Every servo is sold with a round arm that turns its shaft's torque into pushrod pull. Heights are from the arm's underside.

- Shaft: 25-tooth spline, 5.9 mm over 5.4, top at 2.9. The arm is pushed on by hand and must come off again.
- Screw: M2.6 x 5, head 4.5 across and 1.7 high. It needs at least 4 mm in the shaft.
- Pushrods: 1.4 mm holes, the nearest 7.5 mm from the axis, in four groups. A group's middle stands 33.5° from a spline tooth.
- Load: 0.75 N m, or 100 N on one hole.
- The servo's case lies 0.3 below. Arm and screw together stay under 7 mm high.
- Outdoors, wet at times. Make 20,000 a year.

A disc 21 mm across and 2.5 thick gives each pushrod a bearing stress of 100 / (1.4 x 2.5) = 29 MPa, which glass-filled nylon carries. PA6-GF30 also moulds the fine spline and all twelve holes in one shot.

Each group has a hole at 7.5 mm and two at 8.1 mm, 25.5° to either side, so the user can trim the linkage.

The hub is 9.4 mm across and 5.1 high overall, which lifts the disc clear of the case. Its socket is 0.01 mm tight all round, for a push fit without play, and is countersunk below. At full torque the spline flanks bear about 17 MPa.

A recess 6.2 across and 1.4 deep sinks all but 0.3 mm of the screw head and leaves a 0.8 mm web under it, so 4.2 mm of screw enters the shaft. A cored ring with eight ribs thins the heavy section over the hub.

CAD program (FreeCAD, mm):

```python
"""Horn."""

import math
import FreeCAD as App
import Part
from FreeCAD import Vector

EDGE_R = 0.3
LEAD_IN = 0.3
SHAFT_TOP_Z = 32
SPLINE_TEETH = 25
SPLINE_D = 5.9
SPLINE_ROOT_D = 5.4
HORN_D, HORN_T, HORN_TOP_Z, HORN_ANGLE = 21, 2.5, 34.2, 33.5
HORN_HUB_D, HORN_Z, SPLINE_GRIP, HORN_SCREW_HOLE = 9.4, 29.1, 0.01, 2.8
HORN_HOLE_D, HORN_HOLE_R, HORN_SIDE_R, HORN_SIDE_ANGLE = 1.4, 7.5, 8.1, 25.5
RECESS_D, RECESS_DEPTH = 6.2, 1.4
CORING_IN, CORING_OUT, CORING_DEPTH, HORN_RIBS, HORN_RIB_T = 7.3, 9.3, 0.9, 8, 0.5


def polar(r, angle, z=0.0):
    return Vector(r * math.cos(math.radians(angle)), r * math.sin(math.radians(angle)), z)


def spline(play=0.0, turn=0.0):
    """The corners of the output spline, with a tooth at angle turn."""
    corners = ((SPLINE_ROOT_D, -0.42), (SPLINE_D, -0.08), (SPLINE_D, 0.08), (SPLINE_ROOT_D, 0.42))
    return [polar(d / 2 + play, turn + (k + share) * 360 / SPLINE_TEETH) for k in range(SPLINE_TEETH) for d, share in corners]


def countersink(d, z, way, angle=90):
    """The cone that a spot drill leaves, d across at height z."""
    return Part.makeCone(d / 2, 0, d / 2 / math.tan(math.radians(angle / 2)), Vector(0, 0, z), Vector(0, 0, way))


height = HORN_TOP_Z - HORN_Z
hub = Part.makeCylinder(HORN_HUB_D / 2, height)
disc = Part.makeCylinder(HORN_D / 2, HORN_T, Vector(0, 0, height - HORN_T))
part = hub.fuse(disc).removeSplitter()
part = part.makeFillet(EDGE_R, [e for e in part.Edges if isinstance(e.Curve, Part.Circle)])

# Spline socket, screw hole and recess
corners = spline(-SPLINE_GRIP, -HORN_ANGLE)
socket = Part.Face(Part.makePolygon(corners + corners[:1])).extrude(Vector(0, 0, SHAFT_TOP_Z - HORN_Z))
part = part.cut(socket)
part = part.cut(countersink(SPLINE_D + LEAD_IN, 0, 1))
part = part.cut(Part.makeCylinder(HORN_SCREW_HOLE / 2, height))
part = part.cut(Part.makeCylinder(RECESS_D / 2, RECESS_DEPTH, Vector(0, 0, height - RECESS_DEPTH)))

# Cored ring with ribs
floor = Vector(0, 0, height - CORING_DEPTH)
coring = Part.makeCylinder(CORING_OUT / 2, CORING_DEPTH, floor)
coring = coring.cut(Part.makeCylinder(CORING_IN / 2, CORING_DEPTH, floor))
rib = Part.makeBox(CORING_IN / 2, HORN_RIB_T, CORING_DEPTH, floor + Vector(CORING_IN / 4, -HORN_RIB_T / 2, 0))
for k in range(HORN_RIBS):
    coring = coring.cut(rib.rotated(Vector(0, 0, 0), Vector(0, 0, 1), k * 360 / HORN_RIBS))
part = part.cut(coring)

# Pushrod holes, four groups of three
for radius, start in ((HORN_HOLE_R, 0), (HORN_SIDE_R, HORN_SIDE_ANGLE), (HORN_SIDE_R, -HORN_SIDE_ANGLE)):
    for k in range(4):
        part = part.cut(Part.makeCylinder(HORN_HOLE_D / 2, HORN_T, polar(radius, start + k * 90, height - HORN_T)))

result = part.removeSplitter()
Part.show(result)
```
